Five of these hold the two 2 mm side plates of a racing quadcopter's body 29 mm apart, which makes 10,000 a year. An M3 x 8 screw enters each end through the plate. Three cross plates (deck, roof and tail), 29.08 mm wide, stand between the same side plates, and the screws must pinch them. One of the five also carries a soft aerial holder, whose rings, 4.85 mm in the bore, must turn by hand and then stay put by friction. The craft flies outdoors, and every gram counts.

The length is the function here: 29 mm between faces, square to the axis, which turning gives directly. It may come out up to 0.1 mm short but never long: 0.08 mm over, and the screws no longer pinch the cross plates. The bar is 6061-T6 aluminium, 5 mm across, so the aerial holder's rings sit 0.15 mm tight. Each piece weighs about 1.0 g; in steel it would be 3.0 g, or nearly 10 g more on a craft.

An M3 x 8 screw passes 2 mm of plate and leaves 6 mm in the thread, twice its diameter, which suits aluminium. The ends are tapped 8 mm deep so that the screw never bottoms. A 2.5 mm hole right through is the tapping size for both ends and takes out weight. The wall over the thread is still 0.85 mm at the bottom of the knurl.

A diamond knurl, 0.15 mm deep, covers all but the last millimetre at each end and gives the soft rings something to grip. It is rolled, which lifts the metal round each diamond: bar left at 5 mm would grow to about 5.05 mm, and the rings would sit 0.20 mm tight and turn too stiffly. So the knurled length is first turned to about 4.95 mm, and must measure 5 mm over the finished knurl. All five have it, so there is only one kind to stock. The ends are chamfered 0.3 mm, and the piece is anodised against weather.

CAD program (CadQuery, mm):

```python
"""Standoff. Drilled through, tapped M3 at both ends, and knurled."""

from math import pi
import cadquery as cq

M3 = 3
BAY = 29  # between the side plates: the standoff's length
STANDOFF_D, STANDOFF_CHAMFER = 5, 0.3
KNURL_L, KNURL_DEPTH, KNURL_ROUND, KNURL_ALONG = 27, 0.15, 10, 12  # a rolled diamond knurl: diamonds round it and along it
STANDOFF_THREAD, STANDOFF_CORE = 8, 2.5

across, along = pi * STANDOFF_D / KNURL_ROUND, KNURL_L / KNURL_ALONG
rim = [
    cq.Vector(STANDOFF_D / 2 + 0.02, 0.45 * across * a, 0.45 * along * b)
    for a, b in ((1, 0), (0, 1), (-1, 0), (0, -1))
]
tip = cq.Vector(STANDOFF_D / 2 - KNURL_DEPTH, 0, 0)
outlines = [rim] + [[rim[i - 1], rim[i], tip] for i in range(4)]
faces = [cq.Face.makeFromWires(cq.Wire.makePolygon(points, close=True)) for points in outlines]
diamond = cq.Solid.makeSolid(cq.Shell.makeShell(faces))

knurl = cq.Compound.makeCompound(
    [
        diamond.moved(cq.Location((0, 0, row * along / 2), (0, 0, 1), (row + 0.5) * 180 / KNURL_ROUND + i * 360 / KNURL_ROUND))
        for row in range(1 - KNURL_ALONG, KNURL_ALONG)
        for i in range(KNURL_ROUND)
    ]
)

standoff = (
    cq.Workplane("XY")
    .circle(STANDOFF_D / 2)
    .extrude(BAY / 2, both=True)
    .edges("%CIRCLE")
    .chamfer(STANDOFF_CHAMFER)
    .faces(">Z")
    .workplane()
    .hole(STANDOFF_CORE)
    .faces(">Z")
    .workplane()
    .hole(M3, STANDOFF_THREAD)
    .faces("<Z")
    .workplane()
    .hole(M3, STANDOFF_THREAD)
    .cut(knurl)
)

result = standoff
```
